The rear half of a robot's forearm turns about its own length in the elbow. Positions run forward from the rear face of the rear bearing.

- Rear bearing: 130 mm bore, from 0 to 32 mm. Front bearing: 140 mm bore, from 388 to 420 mm. The housing between them is 160 mm wide.
- Lip seal on a 165 mm track, from 420 to 433 mm.
- The housing ends at 435 mm, with a zero mark at 90° on its front face. The tube needs a mark just ahead, in line with it at zero.
- A drive gear with a 130.08 mm recess sits over the tube's end, 5 mm behind the datum, and clamps the rear bearing. Its twelve M10x40 screws stand on a 104 mm circle, starting at 15°, and reach 16 mm into the tube.
- At 935 mm the next arm piece joins. It has a 160 mm recess 7 mm deep, twelve M12 threads on a 198 mm circle, starting at 15°, and two 12 mm dowels on it at 30° and 210°.
- Cables pass through, needing 65 mm.
- Bending at the front bearing: 4 kNm at rest, twice that in a hard stop. Twist: 2.1 kNm.
- All parts are fitted from the ends. 50 a year.

Everything slides on from the rear, so the diameters rise forward: 130, 134, 140, 165 and 170 mm, then a 224 mm flange 20 mm thick.

At 50 a year a sand casting on a core costs less than boring out a solid bar, and ductile iron gives hard-wearing seats. Ahead of the seal the tube is 170 mm outside and 148 mm inside. The weakest section lies just behind the front bearing, 134 mm outside and 110 mm inside, where the doubled moment gives at most 8e6 / 129,000 = 62 MPa.

The bore narrows to 76 mm at the rear. That leaves 27 mm of wall for twelve M10 threads, which hold the gear. It closes to 76 mm again inside the flange.

The casting is turned outside, and the seats are ground. At the flange a spigot centres the next piece. The dowel holes are reamed 12.1 mm, so the dowels only set the angle and don't fight the spigot.

CAD program (FreeCAD, mm):

```python
"""Forearm tube. z runs forward along it; the datum, the rear face of the rear bearing, lies at z = -245."""

import math
import FreeCAD as App
import Part
from FreeCAD import Vector

PLAY = 0.05  # off each spigot that slides into its seat
GRIP = 0.03  # interference of each bearing ring and keyed hub
PITCH = {3: 0.5, 4: 0.7, 5: 0.8, 6: 1, 8: 1.25, 10: 1.5, 12: 1.75, 16: 2, 20: 2.5, 24: 3, 36: 2, 40: 2}
TAP_DRILL = {3: 2.5, 4: 3.3, 5: 4.2, 6: 5, 8: 6.8, 10: 8.5, 12: 10.2, 16: 14, 20: 17.5, 24: 21, 36: 34}
CLEARANCE = {3: 3.4, 4: 4.5, 5: 5.5, 6: 6.6, 8: 9, 10: 11, 12: 13.5, 16: 17.5, 24: 25}
DRILL_POINT = 118


def ring(pcd, count, first=0, z=0):
    angles = [math.radians(first + 360 * k / count) for k in range(count)]
    return [Vector(pcd / 2 * math.cos(a), pcd / 2 * math.sin(a), z) for a in angles]


def contour(start, steps, edge):
    """Points (radius, z) of steps (diameter, z where it ends), with a chamfer on each outer corner."""
    points, z0 = [], start
    for k, (d, z1) in enumerate(steps):
        r = d / 2
        rise = edge if k == 0 else min(edge, r - steps[k - 1][0] / 2)
        fall = edge if k == len(steps) - 1 else min(edge, r - steps[k + 1][0] / 2)
        points += [(r - rise, z0), (r, z0 + rise)] if rise > 0 else [(r, z0)]
        points += [(r, z1 - fall), (r - fall, z1)] if fall > 0 else [(r, z1)]
        z0 = z1
    return points


def spun(section):
    """Revolves points (radius, height) about z; a third number rounds that corner."""
    corners = [Vector(p[0], 0, p[1]) for p in section]
    edges, last = [], corners[0]
    for p, before, corner, after in zip(section[1:], corners, corners[1:], corners[2:] + corners[:1]):
        if len(p) == 2:
            edges.append(Part.LineSegment(last, corner).toShape())
            last = corner
            continue
        radius = p[2]
        back = (before - corner).normalize()
        ahead = (after - corner).normalize()
        half = back.getAngle(ahead) / 2
        start = corner + back * (radius / math.tan(half))
        middle = corner + (back + ahead).normalize() * (radius / math.sin(half) - radius)
        end = corner + ahead * (radius / math.tan(half))
        edges.append(Part.LineSegment(last, start).toShape())
        edges.append(Part.Arc(start, middle, end).toShape())
        last = end
    edges.append(Part.LineSegment(last, corners[0]).toShape())
    return Part.Face(Part.Wire(edges)).revolve(Vector(0, 0, 0), Vector(0, 0, 1), 360)


def blind_hole(d, depth, core, drilled):
    """A hole down from the origin, open 1 mm above it. depth: of the full diameter or the thread."""
    section = [(0, 1), (d / 2, 1), (d / 2, -depth)]
    if core < d:
        section += [(core / 2, -depth), (core / 2, -drilled)]
    point = core / 2 / math.tan(math.radians(DRILL_POINT / 2))
    return spun(section + [(0, -drilled - point)])


TUBE_FRONT_BEARING, TUBE_REAR_BEARING = (140, 190, 32), (130, 180, 32)
TUBE_SEAL = (165, 190, 13)
DOWEL = (12, 24)
DOWEL_SLIP = DOWEL[0] + 0.1

ELBOW_REAR = -245
ELBOW_FRONT = 190
FRONT_BEARING_X = ELBOW_FRONT - 2 - TUBE_SEAL[2] - TUBE_FRONT_BEARING[2]
TUBE_END = 690
ARM_FLANGE = (224, 20)
ARM_SPIGOT = (160, 6)
TUBE_START = ELBOW_REAR - 5
TUBE = [(TUBE_REAR_BEARING[0] + GRIP, -205), (134, FRONT_BEARING_X - 8),
        (TUBE_FRONT_BEARING[0] + GRIP, FRONT_BEARING_X + TUBE_FRONT_BEARING[2]), (165, 200),
        (170, TUBE_END - ARM_FLANGE[1]), (ARM_FLANGE[0], TUBE_END), (ARM_SPIGOT[0] - PLAY, TUBE_END + ARM_SPIGOT[1])]
TUBE_ROOM = [(0, -320), (38, -320), (38, -215, 20), (55, -185, 20), (55, 190, 30), (74, 240, 30), (74, 640, 20), (38, 680, 10), (38, 760), (0, 760)]
TUBE_GEAR_SCREWS = ring(104, 12, 15, TUBE_START)  # they hold the drive gear
EXTENDER_SCREWS = ring(198, 12, 15, TUBE_END - ARM_FLANGE[1])
ARM_PINS = ring(198, 2, 30, TUBE_END - ARM_FLANGE[1])

tube = spun([(0, TUBE_START)] + contour(TUBE_START, TUBE, 1) + [(0, TUBE_END + ARM_SPIGOT[1])])
tube = tube.cut(spun(TUBE_ROOM))

# M10 x 40 screws with a grip of 24
engaged = math.ceil(40 - 24 + 2 * PITCH[10])
tapped = blind_hole(10, engaged, TAP_DRILL[10], engaged + 2 * PITCH[10])
tapped = tapped.rotated(Vector(0, 0, 0), Vector(1, 0, 0), 180)
cuts = [tapped.translated(p) for p in TUBE_GEAR_SCREWS]

cuts += [Part.makeCylinder(CLEARANCE[12] / 2, ARM_FLANGE[1], p) for p in EXTENDER_SCREWS]
cuts += [Part.makeCylinder(DOWEL_SLIP / 2, ARM_FLANGE[1], p) for p in ARM_PINS]

# A shallow mark, which stands in line with the housing's at zero
zero_mark = blind_hole(3, 2, 3, 2)
zero_mark.Placement = App.Placement(Vector(0, 85, 206), App.Rotation(Vector(1, 0, 0), -90))
cuts.append(zero_mark)

result = tube.cut(cuts)
Part.show(result)
```
